A painter leads a robot by a pistol grip behind its spray gun, for hours and in antistatic gloves. The grip screws to the rear of a 36 mm wide bar that runs parallel to the gun, whose axis is 54 mm in front of the bar's rear face. Two M5 screws, 32 mm apart along the bar, stand 8 mm out of it. The grip holds a 16 mm switch under the fingers and a 12 mm button under the thumb, each 19 mm deep with its wires. A steel strip, 76 × 10 × 1.5 mm with two screws 60 mm apart, must touch the palm to earth it. All wires come through the handle's end in one 6 mm lead; one of them, an earth wire 2.5 mm thick, goes on to the bar below the grip. Allow for 100 N at mid-palm. Powder booth; 60 a year.

A hand-shaped body with crossing wire ways would need a costly mould with cores. At 60 a year it is printed in PA12 powder, which builds the ways in and is tough enough to be dropped.

The handle leaves the bar 13° off square, as on a spray gun. It is 32 mm wide and 42 to 52 mm deep, with about 115 mm free for a gloved hand.

The head is 75 mm tall, so 100 N up or down, 98 mm behind the bar, pulls the harder loaded screw with about 165 N. Sideways only the bar's half width of 18 mm counts, and each screw bears about 270 N. The screws go into M5 brass inserts melted into 6 mm holes.

A 12 mm way runs down the handle and meets both switch holes; a 3.5 mm one lets the bar's earth wire out under the head. In a plain 12 mm way nothing would hold the 6 mm lead: a tug would reach the joints of the switches and the earth wires, and powder would get in round it. So the last 10 mm of the way narrow to 10.5 mm and are tapped M12 × 1.5 for a polyamide cable gland, which grips and seals the lead. The handle's flat end, 20 × 24 mm, seats the gland's 15 mm hexagon. Spot faces of 22 and 18 mm give the buttons' rims a flat seat. An earth strip lies in a flat bed 1 mm deep, so it stands 0.5 mm proud. One on the handle's left, seen from behind the gun, meets only a left palm; a right hand has no more than its fingertips there. So the right side has the same bed, with its own screw holes and wire way, and each grip takes two strips, both earthed through the lead.

CAD program (build123d, mm):

```python
"""Teaching grip. The origin is on the robot's wrist; z runs along the bar, and the gun points to -z. The bar's rear face is x = -90, and its middle y = 0."""

from build123d import *

BAR_X = -90
BAR_STEP = -278
GRIP_SCREWS = (-226, -258)
GRIP_ANGLE, GRIP_ROOT = 13, (-128, -240)
GRIP_PLATE, GRIP_PLATE_SCREWS = (76, 10, 1.5), (-30, 30)  # the earthed strips, one for either palm
HIGH = (Align.CENTER, Align.CENTER, Align.MAX)
WAYS = {"+z": (0, 0, 0), "-z": (180, 0, 0), "+y": (-90, 0, 0), "-y": (90, 0, 0), "+x": (0, 90, 0), "-x": (0, -90, 0)}


def at(x, y, z, way="+z", turn=0):
    """A place whose z points the given way."""
    return Location((x, y, z), WAYS[way]) * Rot(0, 0, turn)


def swung(x, z, angle):
    """A frame at x, z that is swung about y, from x toward z."""
    return Location((x, 0, z), (0, -angle, 0))


def drilled(d, depth):
    Cylinder(d / 2, depth, align=HIGH, mode=Mode.SUBTRACT)


GRIP_FRAME = swung(*GRIP_ROOT, 180 - GRIP_ANGLE)  # x runs down the handle, z toward the fingers
GRIP_ROWS = [(-12, -28, 32, 17), (-5, -27, 30, 17), (10, -25, 26, 16), (30, -25, 22, 16), (48, -26, 26, 16), (66, -29, 13, 16), (84, -29, 14, 16), (102, -27, 18, 16), (120, -22, 13, 15), (134, -13, 7, 12)]  # x, back, front, half width
GRIP_BUTTONS, BUTTON_SIZES = [GRIP_FRAME * at(43, 0, 23), at(BAR_X - 24, 0, -203)], (16, 12)  # the enabling switch under the fingers, and the gun's button under the thumb
GRIP_SIDES = [GRIP_FRAME * at(62, 15, -6, "+y"), GRIP_FRAME * at(62, -15, -6, "-y")]  # under a left and a right palm

with BuildPart() as grip:
    for x, back, front, half in GRIP_ROWS:
        with BuildSketch(Plane(GRIP_FRAME * at(x, 0, (back + front) / 2, "+x"))):
            RectangleRounded(front - back, 2 * half, min(half, (front - back) / 2) - 2)
    loft()
    with BuildSketch(Plane.XZ) as head:
        Polygon((BAR_X, -203), (BAR_X - 38, -203), (BAR_X - 54, -266), (BAR_X - 30, -278), (BAR_X, -278), align=None)
        fillet(head.vertices().group_by(Axis.X)[1:-1][0] + head.vertices().group_by(Axis.X)[0], 10)
    extrude(amount=20, both=True)
    with Locations(GRIP_FRAME * at(124, 0, -4, "+x")):  # the lead's way
        drilled(12, 149)
        with Locations((0, 0, 16)):  # its last 10 mm, tapped M12 x 1.5 for a cable gland
            drilled(10.5, 20)
    for place, d in zip(GRIP_BUTTONS, BUTTON_SIZES):
        with Locations(place):
            drilled(d + 0.3, 34)
            with Locations((0, 0, 10)):
                drilled(d + 6, 10)
    for side in GRIP_SIDES:
        with BuildSketch(Plane(side)):  # an earthed strip's bed
            SlotOverall(GRIP_PLATE[0] + 0.6, GRIP_PLATE[1] + 0.6)
        extrude(amount=3, mode=Mode.SUBTRACT)
        with Locations([side * Pos(x, 0) for x in GRIP_PLATE_SCREWS]):
            drilled(2.2, 7)
        with Locations(side * Pos(GRIP_PLATE_SCREWS[1] - 6, 0)):  # a way for its earth wire
            drilled(3.5, 13)
    with Locations(at(BAR_X - 14, 0, BAR_STEP, "-z")):  # and one for the bar's
        drilled(3.5, 36)
    with Locations([at(BAR_X, 0, z, "+x") for z in GRIP_SCREWS]):
        drilled(6, 10)

result = grip.part
```
